Needed: the body that carries a servo motor's magnets on its shaft and closes their magnetic circuit, 8 poles round. 6,000 a year.

- Shaft: ground seat 44.04 mm in diameter and 83 mm long. A 50 mm collar ends where the seat begins.
- Magnets: two rows, together 85 mm long, glued on at a radius of 47.55 mm including 0.05 mm of glue. They are centred on the seat's length.
- Balance rings: one at each end of the magnets, bore 85 mm, 3 mm thick, bonded on.
- Torque: 56 N m peak, either way, with no slip on the shaft.
- Speed: 3,000 r/min; up to about 100 °C.

The core has to conduct flux as well as carry torque, so it is solid C45, turned from hollow bar. The wall between the 44 mm bore and the 95 mm outside is 25.5 mm.

The bore is ground to 44.00 mm, which leaves 0.04 mm of interference on the shaft. That presses with about 74 MPa and, at a friction of 0.12, holds some 2,200 N m against 56. No key is needed to upset the balance.

With a balance ring beyond each end of the magnets the core is 91 mm long, 8 mm more than the seat. Each end is therefore dished 4 mm deep and 76 mm across, and the shaft's collar enters one dish. The dishes' outer corners are rounded to R3.

The ring seats are 84.94 mm, which leaves 0.06 mm for adhesive.

The model, in CadQuery:

```python
"""Rotor core."""

import cadquery as cq

LEAD = 0.5
SHEET_T = 0.5
SHEETS = 170
STACK = SHEETS * SHEET_T
CORE_SEAT_D = 44
RING_PLAY = 0.06
CORE_D, DISH_D, DISH_DEPTH, DISH_R = 95, 76, 4, 3
RING_BORE = 85
RING_T = 3
CORE_L = STACK + 2 * RING_T


def core_outside():
    """From the front face to the middle."""
    seat = (RING_BORE - RING_PLAY) / 2
    return [(seat - LEAD, 0), (seat, LEAD), (seat, RING_T), (CORE_D / 2, RING_T)]


def core_inside():
    """From the front face to the bore; the dish's inner corner is rounded."""
    return [(DISH_D / 2, 0), (DISH_D / 2, DISH_DEPTH), (CORE_SEAT_D / 2 + 1, DISH_DEPTH), (CORE_SEAT_D / 2, DISH_DEPTH + 1)]


half = core_inside()[::-1] + core_outside()
outline = half + [(r, CORE_L - z) for r, z in half[::-1]]
section = (
    cq.Sketch()
    .polygon(outline + outline[:1])
    .vertices(cq.selectors.BoxSelector((DISH_D / 2 - 1, 1, -1), (DISH_D / 2 + 1, CORE_L - 1, 1)))
    .fillet(DISH_R)
    .reset()
)
core = cq.Workplane("XZ").placeSketch(section).revolve(360, (0, 0, 0), (0, 1, 0))

result = core
```
